- Closes the front of a robot's floating bumper down toward the carpet, and moves with it by up to 10 mm.
- Datum: robot's middle at floor level, x aft.
- Sits outside two bands, 154 to 184 high, radius 221.5 about (±25, 0). They butt at x = 0 and must be tied together.
- Band rivet holes, 3.1 mm, 161 high: at the nose, every 20° to 80° each side, and on both flanks at x = 9 and 24.
- A contact strip starts at 170 high.
- The rear skirt starts at x = 37.3 along the flank. Straps behind that seam have rivet holes at x = 24, 31 and 97 high.
- A caster turns about (-185, 0), sweeping 61 mm radius up to 84 high. Sensors beside it look forward up to 100 high, within 57 mm of the middle.
- The hard edge stays at least 15 above the floor.
- Light knocks; about 10 N shifts the bumper 2 mm.
- 20 a year.

This is one strip of 1.5 mm aluminium, laser-cut with all its holes and then rolled, so it needs no tool. Its inner face has the bands' radius of 221.5 mm.

The skirt runs past the bands' joint at x = 0 and ends at 36.7 mm. The rivets at 9 and 24 mm therefore hold the rear band, and the skirt ties both bands together. A 0.6 mm gap is left to the rear skirt.

It reaches from 20 mm above the floor to 169.5 mm, just under the contact strip. The arch at the nose is 190 mm wide and 113 mm high, with 55 mm corners. With the bumper centred, its upright edges stand about 42 mm clear of the caster's sweep. Even 57 mm from the middle it is still 110 mm high, above the sensors' view.

There are 17 rivet holes: 13 to the bands and 4 to the seam straps.

The part in build123d (millimetres):

```python
"""Front skirt."""

import math
from build123d import *

SKIN = 1.5
SEAM = 0.6
DRUM_R, FLAT = 225, 25
BAND_R = 221.5
SKIRT_Z, SKIRT_TOP, SKIRT_SEAM_X = 20, 169.5, 37
ARCH_HALF, ARCH_Z, ARCH_R = 95, 113, 55
RIVET_Z, RIVET_STEP, SEAM_RIVET_X, SEAM_RIVET_Z = 161, 20, 24, (31, 97)
LEFT, RIGHT = -1, 1
HANGING = (Align.CENTER, Align.CENTER, Align.MAX)
UP = (0, 0, 1)
ASTERN = (1, 0, 0)
SIDES = (LEFT, RIGHT)


def sin(angle):
    return math.sin(math.radians(angle))


def cos(angle):
    return math.cos(math.radians(angle))


def facing(point, z=UP, x=None):
    """A place whose z axis points the given way."""
    return Plane(origin=point, x_dir=x, z_dir=z).location


QUARTER = math.pi * DRUM_R / 2
TAIL = 2 * (QUARTER + FLAT)


def front(angle):
    return math.radians(angle) * DRUM_R


def flank(x):
    return TAIL / 2 + x


def both(stations):
    return sorted({side * u for u in stations for side in SIDES})


def on_oval(r, u, z=0):
    """The place at station u on the oval of radius r: z points outward and y up."""
    u = (u + TAIL) % (2 * TAIL) - TAIL
    straight = min(max(abs(u) - QUARTER, 0), 2 * FLAT)
    angle = math.degrees((abs(u) - straight) / DRUM_R)
    out = Vector(-cos(angle), -math.copysign(1, u) * sin(angle), 0)
    return facing(Vector(straight - FLAT, 0, z) + out * r, out, Vector(UP).cross(out))


FRONT_RIVETS = both([front(RIVET_STEP * k) for k in range(5)])
SIDE_RIVETS = both([flank(9), flank(SEAM_RIVET_X)])


def outline(points, radii=None, plane=Plane.XY):
    """A polygon; radii rounds the corners that it names by their index."""
    area = sum(a[0] * b[1] - a[1] * b[0] for a, b in zip(points, [*points[1:], points[0]]))
    with BuildSketch(plane) as sketch:
        Polygon(*(points if area > 0 else points[::-1]), align=None)
        for radius in set((radii or {}).values()):
            vertices = sketch.vertices()
            fillet([min(vertices, key=lambda v: math.dist((v.X, v.Y), points[k])) for k in radii if radii[k] == radius], radius)
    return sketch.sketch


def course(r, u0, u1, z=0):
    """The line round the oval from one station to another."""
    breaks = [QUARTER, TAIL - QUARTER, TAIL + QUARTER, 2 * TAIL - QUARTER]
    stations = [u0, *(u for u in both(breaks) if u0 + 0.01 < u < u1 - 0.01), u1]
    edges = []
    for a, b in zip(stations, stations[1:]):
        p, m, q = (on_oval(r, u, z).position for u in (a, (a + b) / 2, b))
        edges.append(Edge.make_line(p, q) if (m - (p + q) / 2).length < 1e-6 else Edge.make_three_point_arc(p, m, q))
    return Wire(edges)


def trimmed_skin(r, u0, u1, z0, z1, shape, way):
    """The outer face of a rolled sheet, as far as it lies behind a sketch that is seen along way."""
    seen = Solid.extrude(shape.face().moved(Pos(Vector(way) * -400)), Vector(way) * 800)
    faces = [Face.extrude(edge, (0, 0, z1 - z0)) for edge in course(r, u0, u1, z0).edges()]
    return Shell([f for face in faces for f in (face & seen).faces()])


def inward(skin, t):
    """The sheet behind an outer face, with its edges cut square."""
    face = skin.faces()[0]
    middle = face.position_at(0.5, 0.5)
    looks_out = face.normal_at(middle).dot(Vector(middle.X, middle.Y, 0)) > 0
    return Solid.thicken(skin, -t if looks_out else t)


def holes(d, seats, depth=10):
    """Plain holes that start just above their seats."""
    with Locations(*[at * Pos(0, 0, 0.5) for at in seats]):
        Cylinder(d / 2, depth + 0.5, align=HANGING, mode=Mode.SUBTRACT)


def span(end, x, gap=SEAM):
    """From side to side round the nose (end -1) or the tail (end 1), beginning at x on both flanks."""
    u = flank(x + end * gap / 2)
    return (-u, u) if end < 0 else (u, 2 * TAIL - u)


SEAM_RIVETS = [(u, z) for u in both([flank(SEAM_RIVET_X)]) for z in SEAM_RIVET_Z]
end = -1
rivets = [(u, RIVET_Z) for u in FRONT_RIVETS + SIDE_RIVETS] + SEAM_RIVETS

arch = [(-300, 0), (-ARCH_HALF, 0), (-ARCH_HALF, ARCH_Z), (ARCH_HALF, ARCH_Z), (ARCH_HALF, 0), (300, 0), (300, 300), (-300, 300)]
with BuildPart() as p:
    add(inward(trimmed_skin(BAND_R + SKIN, *span(end, SKIRT_SEAM_X), SKIRT_Z, SKIRT_TOP, outline(arch, {2: ARCH_R, 3: ARCH_R}, Plane.YZ), ASTERN), SKIN))
    holes(3.1, [on_oval(BAND_R + SKIN, u, z) for u, z in rivets])

result = p.part
```
